This piece closes the right end of a benchtop instrument's bent steel base pan and carries the edge of its deck and rear housing. Datum: lower front outer corner; x inward, y back, z up, in mm.

- The pan is 378 deep. Its front leans back 12°, and its lower bends have an outside radius of 3. Floor, front and back end at x 1.5.
- The pan's top rims lie level with z 77.5. The front rim's end runs at 45° inward from x 3, y 18.9. The rear rim's runs at 45° from x 3, y 375 to x 10, y 368, then straight inward.
- Deck and housing rest at z 77.5. M4 screws enter from above at x 13, y 78 and 218, and at x 10, y 298, 330 and 362. Nobody can hold a nut below.
- Load about 40 N; solvent drips.
- Joined to the pan for good, without a visible seam.
- 150 a year.

The piece has to become one with a steel pan, so it is the same 1.5 mm DC01, laser cut and bent, then welded on, ground flush and powder coated with the base.

The outline follows the pan's profile, with its front edge at 12° and both lower corners rounded to 3 mm to meet the pan's bends. A single bend at the top makes an inward rim at z 77.5. The rim is 20 mm wide: the inner screws sit at 13 mm, and a pressed-in M4 nut of 7.9 mm diameter reaches 17 mm, which leaves 3 mm of sheet. Five 5.4 mm holes take these nuts, so every screw goes in from above.

Both ends of the rim are cut at 45° to follow the pan's rims, set back 0.4 mm along the side so that bending errors do not make them collide. At the back the rim stops square at y 367.6. A pressed-in M4 nut needs about 7 mm from its centre to an edge, or the edge bulges, and at y 362 the last nut would have only 5.6 mm. Its hole is therefore at y 360, which gives 7.6 mm, and the housing's designer is asked to move the hole above it 2 mm forward, from y 362 to y 360, so that the screw meets the nut. For 40 N the folded edge is ample.

The model, in CadQuery:

```python
"""Right base side. The origin is its lower front outer corner, but x runs outward here, so the piece lies at negative x."""

from math import cos, radians, tan
import cadquery as cq

WIDTH = 410
DEPTH = 378
LEAN = 12  # the front leans back by this angle
DECK_Z = 87
SHEET = 1.5
SEAM = 0.2  # each end of the rim is set back by twice this
FOOT_H = 8
SIDE_RIM = 20
BACK_RIM = 10
WALL_SCREW_X, WALL_SCREW_Y = 195, (298, 330, 360)  # the last nut needs about 7 to the rim's rear edge
HALF, SLOPE, RIM_Z = WIDTH / 2, tan(radians(LEAN)), DECK_Z - SHEET
TURN = 2 * SHEET
DECK_SCREWS = [(x, y) for x in (-192, 192) for y in (78, 218)]
CLINCH_HOLE = {3: 4.2, 4: 5.4}


def setback(angle, radius=TURN):
    return radius * tan(radians(angle / 2))


WALL_SCREWS = [(s * WALL_SCREW_X, y) for s in (-1, 1) for y in WALL_SCREW_Y]
BASE_H = RIM_Z - FOOT_H
BROW = BASE_H * SLOPE + setback(90 - LEAN)
RIM_BACK = DEPTH - TURN


def make_right_base_side():
    high, first, last, notch = BASE_H - TURN, BROW + 2 * SEAM, RIM_BACK - 2 * SEAM, DEPTH - BACK_RIM - 2 * SEAM
    side = (
        cq.Workplane("YZ")
        .polyline([(0, 0), (DEPTH, 0), (DEPTH, high), (high * SLOPE, high)])
        .close()
        .extrude(-SHEET)
        .edges("|X")
        .edges("<Z")
        .fillet(TURN)
    )

    # the bend between the side and its rim
    inner, mid = TURN - SHEET, cos(radians(45))
    bend = (
        cq.Workplane("XZ", origin=(0, first, 0))
        .moveTo(-SHEET, high)
        .lineTo(0, high)
        .threePointArc((-TURN + TURN * mid, high + TURN * mid), (-TURN, BASE_H))
        .lineTo(-TURN, BASE_H - SHEET)
        .threePointArc((-TURN + inner * mid, high + inner * mid), (-SHEET, high))
        .close()
        .extrude(first - last)
    )

    rim = (
        cq.Workplane("XY", origin=(0, 0, BASE_H))
        .polyline([
            (-TURN, first),
            (-TURN, last),
            (-BACK_RIM, notch),
            (-SIDE_RIM, notch),
            (-SIDE_RIM, first + SIDE_RIM - TURN),
        ])
        .close()
        .extrude(-SHEET)
        .pushPoints([(x - HALF, y) for x, y in DECK_SCREWS + WALL_SCREWS if x > 0])
        .hole(CLINCH_HOLE[4])
    )
    return side.union(bend).union(rim)


result = make_right_base_side()
```
